A finger pulls this lever about 25 mm from its axis, through 20°, to command a remote gripper. Take the axis as z, the joint housing's underside as z = 0, x along the released lever and y toward the grip. The axle has a 16 mm head with its face at z = -7.7, an 11.06 mm knurled shank 5.2 mm long, and a 16 mm washer up to z = -1.5. The housing's underside has a groove, 5 mm wide and 3.4 mm deep on a 12.5 mm radius, whose rounded end has its centre 77° from x, and which runs on past y: it must stop the released lever. A return spring, 6 mm outside and 4.8 mm inside, presses with 5.4 to 10.7 N at 17 mm from the axis, 18° from x. The grip stops the pull 22 to 25 mm out. Five a year.

The finger needs width and the spring needs a seat, so the lever is 14.5 mm wide and 30 mm long, with a hollowed front that keeps the finger from slipping off. At full pull it asks 10.7 × 17/25 = 7.3 N.

Its 19.5 mm hub is clamped between the axle's head and washer, with 0.02 mm of squeeze. Below the hub a 16.5 mm pocket lets the head in. A curved key, 4.2 mm wide, rises from the hub to z = 3 and meets the groove's end when the lever is released. The spring holds it there with 5.4 N × 17 mm, only 92 N mm.

The spring stands on a tapered stud, 4.4 to 3.4 mm, in a 7.5 mm seat, so it can tilt a little as the lever swings. I print the lever on its side in ABS with 0.1 mm layers, then face and ream the hub.

The model, in build123d:

```python
"""Trigger lever."""

import math
from functools import cache
from build123d import *

TRIGGER_MAX = 20
BAND_W = 20
CUP_D = 32
STOP_R = 12.5
STOP_GROOVE_W = 5
KEY_W, KEY_SPAN, KEY_TOP, KEY_PAD_W = 4.2, 30, 3, 11
HUB_D, HUB_TOP, HUB_FOOT, HUB_BORE, HUB_SQUEEZE = 19.5, -1.5, -7.7, 11, 0.02  # between the axle's head and the washer
SPOOL_SEAT_D = 16.5
AXLE_SHOULDER = -2.5
LEVER_L, LEVER_W, LEVER_UNDER = 30, 14.5, 5
SPRING_R = 17
SPRING_ANGLE = 18
SPRING_SEAT_D = 7.5
STUD_D = (4.4, 3.4)
STUD_H = 2.5
X, Y, Z = Vector(1, 0, 0), Vector(0, 1, 0), Vector(0, 0, 1)
UP = (Align.CENTER, Align.CENTER, Align.MIN)
CUT, KEEP = Mode.SUBTRACT, Mode.INTERSECT


def frame(origin=(0, 0, 0), z=Z, x=None):
    return Plane(origin, x_dir=x, z_dir=z).location


def polar(r, angle):
    return r * math.cos(math.radians(angle)), r * math.sin(math.radians(angle))


def disc(d, z0, z1, at=(0, 0), mode=Mode.ADD):
    with Locations((*at, min(z0, z1))):
        Cylinder(d / 2, abs(z1 - z0), align=UP, mode=mode)


def about(width, middle=0):
    return middle - width / 2, middle + width / 2


def curved_slot(r, width, start, end):
    with BuildSketch() as sketch:
        SlotArc(Edge.make_circle(r, start_angle=start, end_angle=end), width)
    return sketch.sketch


def axle_hub(place, stop=True):
    """A link's hub with its stop key, faced to length between the axle's head and the washer"""
    if stop:
        with BuildSketch(Plane(place).offset(HUB_FOOT)) as pad:
            Circle(STOP_R + STOP_GROOVE_W / 2)
            Rectangle(CUP_D, KEY_PAD_W, align=(Align.MIN, Align.CENTER), mode=KEEP)
        extrude(pad.sketch, HUB_TOP - HUB_FOOT)
        key = curved_slot(STOP_R, KEY_W, *about(KEY_SPAN)).moved(place * Pos(0, 0, HUB_TOP))
        extrude(key, KEY_TOP - HUB_TOP, dir=Plane(place).z_dir)
    with Locations(place):
        disc(HUB_D, HUB_FOOT, HUB_TOP)
        disc(HUB_BORE, HUB_FOOT, HUB_TOP, mode=CUT)
        disc(SPOOL_SEAT_D, AXLE_SHOULDER + HUB_SQUEEZE, HUB_TOP, mode=CUT)
        disc(SPOOL_SEAT_D, HUB_FOOT - BAND_W, HUB_FOOT, mode=CUT)


LEVER_HUB = frame(x=Y)
LEVER_Z = (HUB_TOP - LEVER_W, HUB_TOP)
SPRING = frame((*polar(SPRING_R, SPRING_ANGLE), sum(LEVER_Z) / 2), Y.rotate(Axis.Z, SPRING_ANGLE + TRIGGER_MAX / 2), X.rotate(Axis.Z, SPRING_ANGLE + TRIGGER_MAX / 2))


def spring_stud(place):
    with Locations(place):
        Cone(STUD_D[0] / 2, STUD_D[1] / 2, STUD_H, align=UP)


@cache
def make_trigger_lever():
    with BuildPart() as lever:
        with BuildSketch(Plane.XY.offset(LEVER_Z[0])) as side:
            with BuildLine():
                Polyline((0, -LEVER_UNDER - 1), (0, LEVER_UNDER), (LEVER_L - 4, LEVER_UNDER), (LEVER_L, -2), (LEVER_L - 3, -LEVER_UNDER))
                ThreePointArc((LEVER_L - 3, -LEVER_UNDER), (LEVER_L / 2, -2), (0, -LEVER_UNDER - 1))
            make_face()
            fillet([v for v in side.vertices() if v.X > LEVER_L / 2], 1.5)
            Circle(HUB_D / 2)
        extrude(amount=LEVER_W, dir=Z)
        axle_hub(LEVER_HUB)
        with Locations(SPRING):
            disc(SPRING_SEAT_D, -STUD_H, 0)
            disc(SPRING_SEAT_D, 0, STUD_H, mode=CUT)
        spring_stud(SPRING)
    return lever.part


result = make_trigger_lever()
```
